This part is the earthed metal shell of an ion pump's 7 kV feedthrough. It joins an alumina insulator to a stainless flange, and the cable's plug latches onto it. Heights start at its lower end.

- Insulator: 16 mm across up to a shoulder at 4 mm, then an 11 mm nose up to 18 mm. It is joined for good.
- Flange: a 304L stub, 17.1 mm outside and 16.1 mm inside, meets the part at 26 mm and is also joined for good.
- Plug: pushed on from below, its spring catches behind a 19.5 mm ring, on a face at 8.5 mm.
- A loose bolt ring, 7.5 mm long with a 17.5 mm bore, slips on from above and must slide clear of the flange joint.
- A 7 mm live rod runs along the axis, with at least 3 mm to earthed metal.
- Vacuum inside, 1 bar outside, bakes at 350 °C, and 1 Nm of tightening torque from a grip on the outside to the insulator.
- Yearly need: 400.

Alumina hardly grows in a bake and stainless steel grows a lot, so the piece between them must suit both. Kovar stays close to alumina. At the steel end, a lip 0.5 mm thick and 8 mm long bends to take up about 12e-6 × 16.6 × 330 = 0.07 mm across. 

At the lower end, a socket of 16.1 mm, 4 mm deep, leaves 0.05 mm a side for braze. The torque puts 1000 / (2π × 8.3² × 0.5) = 4.6 MPa in its 0.5 mm wall. The bore then narrows to 15 mm. That makes a ledge for the insulator's shoulder, against which the air pushes it, and still leaves 4 mm to the rod.

The latch ring has a 25° cone below, for the plug's spring to ride up, and a square face above to hold it. The cone starts just past the socket. Above the ring the outside is a plain 17.1 mm, so the bolt ring can slide 10 mm clear of the weld.

The sleeve is turned, then nickel plated, because Kovar rusts.

The part in CadQuery (millimetres):

```python
"""Sleeve."""

from math import radians, tan
import cadquery as cq

PORT_CHAMFER = 0.5
LIP_T, BRAZE_GAP = 0.5, 0.05  # thin walls give where unlike materials meet
SLEEVE_BORE, SLEEVE_L, SLEEVE_SOCKET, WELD_LIP_L = 15, 26, 4, 8
RING_D, RING_W, RING_Z, RING_ANGLE = 19.5, 1.5, 7, 25  # the cable's spring rides up the cone and catches behind
CERAMIC_D = 16
LIP_BORE = CERAMIC_D + 2 * BRAZE_GAP
SLEEVE_D = LIP_BORE + 2 * LIP_T
RING_CONE_L = (RING_D - SLEEVE_D) / 2 / tan(radians(RING_ANGLE))

sleeve = (
    cq.Workplane("XZ")
    .polyline([
        (0, 0),
        (SLEEVE_D / 2, 0),
        (SLEEVE_D / 2, RING_Z - RING_CONE_L),
        (RING_D / 2, RING_Z),
        (RING_D / 2, RING_Z + RING_W - PORT_CHAMFER),
        (RING_D / 2 - PORT_CHAMFER, RING_Z + RING_W),
        (SLEEVE_D / 2, RING_Z + RING_W),
        (SLEEVE_D / 2, SLEEVE_L),
        (0, SLEEVE_L),
    ])
    .close()
    .revolve(360, (0, 0), (0, 1))
    .copyWorkplane(cq.Workplane("XY", origin=(0, 0, SLEEVE_L)))
    .cboreHole(SLEEVE_BORE, LIP_BORE, WELD_LIP_L)
    .copyWorkplane(cq.Workplane("XY"))
    .circle(LIP_BORE / 2)
    .cutBlind(SLEEVE_SOCKET)
)

result = sleeve
```
